Operators change the 30 cc syringe on a dispensing robot many times a day, and the needle must return to the same place and height. This part holds the barrel on the robot's tool plate. The syringe's axis stands 26.5 mm in front of the plate; heights count from the needle's tip. The barrel is 25 to 26 mm across, depending on its maker, with a thin plastic wall. It narrows to a shoulder 30 mm up, under which sits a Luer collar 11 mm across and 9 mm long. The flange's underside is 145.5 mm up. The plate begins 36 mm up and has M4 threads on the axis's line at 45, 59 and 73 mm. A camera's mounting leaves 27 mm to the left of the axis. The filled syringe weighs under 0.1 kg, and its air pressure acts only inside it. 150 holders a year.

Barrels differ by 1 mm, and a right-angled V moves the axis of a thicker one forward by 0.7 mm. A single seat at the barrel would pass that on to the needle. So there are two: a ring 99 to 109 mm up steadies the barrel, and a small cradle 22 to 30 mm up takes the collar in a V of its own. A barrel 1 mm thicker still leans forward over the cradle. The needle's tip is 26 mm below the cradle's middle, and the ring's middle 78 mm above it, so the tip moves back by 0.7 × 26 / 78 = 0.2 mm. After a change to another maker's barrels, the needle's place must be set anew. The barrel's shoulder stands on the cradle's top, which sets the height.

Each seat has an M4 thread in front for a clamping screw. The ring's opening is 29 mm wide, so a soft pad fits between screw and barrel. At least 3.5 mm of metal stays beside both openings.

A spine 10 mm thick joins the seats and tapers from 36 to 19 mm. Two M4 screws, 28 mm apart, hold it in the plate's outer threads, their heads sunk 6 mm and clear of the barrel. It is milled from 6061 bar in one piece, so both seats stay in line, and is anodised.

CAD program (build123d, mm):

```python
"""Syringe holder. The barrel, 25 to 26 across, lies in a V in the ring, and its collar in another just over the needle.

The syringe's axis is at x = 0, the tool plate's front at y = 0, and the needle's tip at z = 284.
"""

import math
from build123d import *

UP = (0, 0, 1)
RIGHT = (1, 0, 0)
FRONT = (0, -1, 0)
BACK = (0, 1, 0)
CUT = Mode.SUBTRACT


def pm(half, about=0):
    return (about - half, about + half)


def grid(*along):
    """Every point with one of the given x, y and z."""
    xs, ys, zs = (v if isinstance(v, (tuple, list)) else (v,) for v in along)
    return [(x, y, z) for x in xs for y in ys for z in zs]


def shift(points, way, by):
    return [tuple(p + w * by for p, w in zip(point, way)) for point in points]


PITCH = {2.5: 0.45, 3: 0.5, 4: 0.7, 5: 0.8, 6: 1, 8: 1.25}
TAP_DRILL = {2.5: 2.05, 3: 2.5, 4: 3.3, 5: 4.2, 6: 5, 8: 6.8}
CLEARANCE = {2.5: 2.9, 3: 3.4, 4: 4.5, 5: 5.5, 6: 6.6, 8: 9}
COUNTERBORE = {3: 6.5, 4: 8, 5: 10}
UNDER_HEAD = 4
AXIS_Y = -26.5
SYRINGE_D = 25.2
SYRINGE_Z = 432
LUER_D, LUER_Z = 11, -118  # the barrel's collar, and its shoulder under the flange's top
HOLDER_Z, HOLDER_T, HOLDER_W, HOLDER_D, SPINE_T, HOLDER_FIXINGS = 383, 10, 36, 50, 10, grid(0, 0, pm(14, 343))
CRADLE_Z, CRADLE_T, CRADLE_W, CRADLE_D = SYRINGE_Z + LUER_Z, 8, 19, 38.5  # the lower seat: the barrel's shoulder stands on it


def facing(point, way):
    return Location(Plane(origin=point, z_dir=way))


def stepped(points, way, *steps):
    """Holes whose wall runs through steps (diameter, depth)."""
    with BuildPart() as hole:
        turned([(0, 0), *[(d / 2, -depth) for d, depth in steps], (0, -steps[-1][1])])
    with Locations(*[facing(p, way) for p in points]):
        add(hole.part, mode=CUT)


def tap(points, way, m, depth, through=False):
    core = [] if through else [(TAP_DRILL[m], depth), (TAP_DRILL[m], depth + 2 * PITCH[m])]
    stepped(points, way, (m, 0), (m, depth), *core)


def counterbore(points, way, m, sink, depth):
    stepped(points, way, (COUNTERBORE[m], 0), (COUNTERBORE[m], sink), (CLEARANCE[m], sink), (CLEARANCE[m], depth))


def outline(corners):
    """A sketch through corners (a, b) or (a, b, radius)."""
    with BuildSketch() as sketch:
        Polygon(*[c[:2] for c in corners], align=None)
        for radius in sorted({c[2] for c in corners if len(c) > 2 and c[2]}):
            fillet([v for v in sketch.vertices() if any(c[2:] == (radius,) and math.dist(c[:2], (v.X, v.Y)) < 0.001 for c in corners)], radius)
    return sketch.sketch


def mirrored(half):
    """The corners of an outline that is symmetric about its second axis."""
    return [*half, *[(-c[0], *c[1:]) for c in half[::-1]]]


def prism(sketch, axis, span, mode=Mode.ADD):
    """Extrudes a sketch in (y, z), (x, z) or (x, y) between two values of x, y or z."""
    plane, way = {"x": (Plane.YZ, RIGHT), "y": (Plane.XZ, BACK), "z": (Plane.XY, UP)}[axis]
    extrude(Pos(Vector(way) * min(span)) * (plane * sketch), amount=abs(span[1] - span[0]), dir=way, mode=mode)


def turned(profile, mode=Mode.ADD):
    """Revolves corners (radius, z) about z."""
    revolve(Plane.XZ * outline(profile), Axis.Z, mode=mode)


def vee_seat(d, room, tip):
    """A round opening of diameter room, drawn out at its back to a right-angled V in which d lies on the syringe's axis."""
    flank = room / 2 * math.sqrt(0.5)
    apex = AXIS_Y + d * math.sqrt(0.5)
    with BuildSketch() as opening:
        with Locations((0, apex - 2 * flank)):
            Circle(room / 2)
        add(outline([(0, apex - 2 * flank), (flank, apex - flank), (0, apex, tip), (-flank, apex - flank)]))
    return opening.sketch


half, narrow, ring_z, cradle_z = HOLDER_W / 2, CRADLE_W / 2, (HOLDER_Z, HOLDER_Z + HOLDER_T), (CRADLE_Z - CRADLE_T, CRADLE_Z)
with BuildPart() as holder:
    prism(outline(mirrored([(half, ring_z[1]), (half, HOLDER_Z), (narrow, CRADLE_Z + 2, 20), (narrow, cradle_z[0])])), "y", (-SPINE_T, 0))
    prism(outline(mirrored([(half, 0), (half, -HOLDER_D, 12)])), "z", ring_z)
    prism(outline(mirrored([(narrow, 0), (narrow, -CRADLE_D, 5)])), "z", cradle_z)
    prism(vee_seat(SYRINGE_D, 29, 6.5), "z", ring_z, CUT)
    prism(vee_seat(LUER_D, 12, 3.2), "z", cradle_z, CUT)
    tap([(0, -HOLDER_D, sum(ring_z) / 2), (0, -CRADLE_D, sum(cradle_z) / 2)], FRONT, 4, 8, through=True)
    counterbore(shift(HOLDER_FIXINGS, FRONT, SPINE_T), FRONT, 4, SPINE_T - UNDER_HEAD, SPINE_T)

result = holder.part
```
